Design the hand grip for the lever of a portable hoist. The lever ends in a round steel tube, 19 mm outside diameter, plated, cut square 399 mm from the pivot and straight for the last 270 mm. The user pumps it with up to 480 N across the tube, often with wet or muddy gloves. That pull is reckoned 351 mm from the pivot, so the middle of the hand belongs there. The tube's cut end must be covered. The grip must stay on without glue or screws and go on by hand or with a simple press. 3,000 a year.

A soft sleeve that stretches over the tube holds itself, so I choose TPE, injection moulded. The bore is 18.2 mm on a 19 mm tube, which makes it grip all round. A 4 mm hole through the 3 mm closed end lets the air out as it is pushed on.

It is 102 mm long, room for a gloved hand, and ends 402 mm from the pivot, so its middle is at 351.

The outside is 24.5 mm across, with a wall of 3.15 mm. Twenty-one grooves, 0.8 mm deep and 1.7 mm wide, give hold in the wet and leave 2.35 mm of wall beneath. They are shallow, so the wall stays fairly even and cools evenly.

Along each side a plain strip 5 mm wide crosses the ribs. The mould parts there, so any flash lies on a smooth strip and not in the grooves. The core draws out of the open mouth.

The part in FreeCAD (millimetres):

```python
"""Grip. Along z from its mouth; a plain strip runs across the ribs on each side."""

import math

import FreeCAD as App
import Part
from FreeCAD import Vector

GRIP_D, GRIP_L, GRIP_END, GRIP_BORE, GRIP_VENT = 24.5, 102, 3, 18.2, 4
RIBS, RIB_PITCH, RIB_FIRST, RIB_GAP, RIB_DEPTH, GRIP_STRIP = 21, 3.4, 8, 1.7, 0.8, 5

r = GRIP_D / 2
# x, z and corner radius
groove = (
    (r, 0, 0.6),
    (r - RIB_DEPTH, 0.5, 0),
    (r - RIB_DEPTH, RIB_GAP - 0.5, 0),
    (r, RIB_GAP, 0.6),
)
ribs = [(x, RIB_FIRST + k * RIB_PITCH + z, f) for k in range(RIBS) for x, z, f in groove]
outline = [(0, 0, 0), (r, 0, 1), *ribs, (r, GRIP_L, 5), (0, GRIP_L, 0)]
points = [Vector(x, 0, z) for x, z, f in outline]

edges = []
last = points[0]
for i in range(1, len(points) - 1):
    corner, radius = points[i], outline[i][2]
    if radius == 0:
        edges.append(Part.LineSegment(last, corner).toShape())
        last = corner
        continue
    back = (points[i - 1] - corner).normalize()
    ahead = (points[i + 1] - corner).normalize()
    half = back.getAngle(ahead) / 2
    inward = (back + ahead).normalize()
    start = corner + back * (radius / math.tan(half))
    middle = corner + inward * (radius / math.sin(half) - radius)
    end = corner + ahead * (radius / math.tan(half))
    edges.append(Part.LineSegment(last, start).toShape())
    edges.append(Part.Arc(start, middle, end).toShape())
    last = end
edges.append(Part.LineSegment(last, points[-1]).toShape())
edges.append(Part.LineSegment(points[-1], points[0]).toShape())
grip = Part.Face(Part.Wire(edges)).revolve(Vector(0, 0, 0), Vector(0, 0, 1), 360)

# turned so that the cylinder's seam stays clear of the strip
strip = (
    Part.makeCylinder(r - 0.15, RIBS * RIB_PITCH, Vector(0, 0, RIB_FIRST - 1))
    .rotated(Vector(0, 0, 0), Vector(0, 0, 1), 90)
    .common(
        Part.makeBox(
            2 * GRIP_D,
            GRIP_STRIP,
            RIBS * RIB_PITCH,
            Vector(-GRIP_D, -GRIP_STRIP / 2, RIB_FIRST - 1),
        )
    )
)

result = (
    grip.fuse(strip)
    .cut(Part.makeCylinder(GRIP_BORE / 2, GRIP_L - GRIP_END))
    .cut(Part.makeCylinder(GRIP_VENT / 2, GRIP_L))
)
Part.show(result)
```
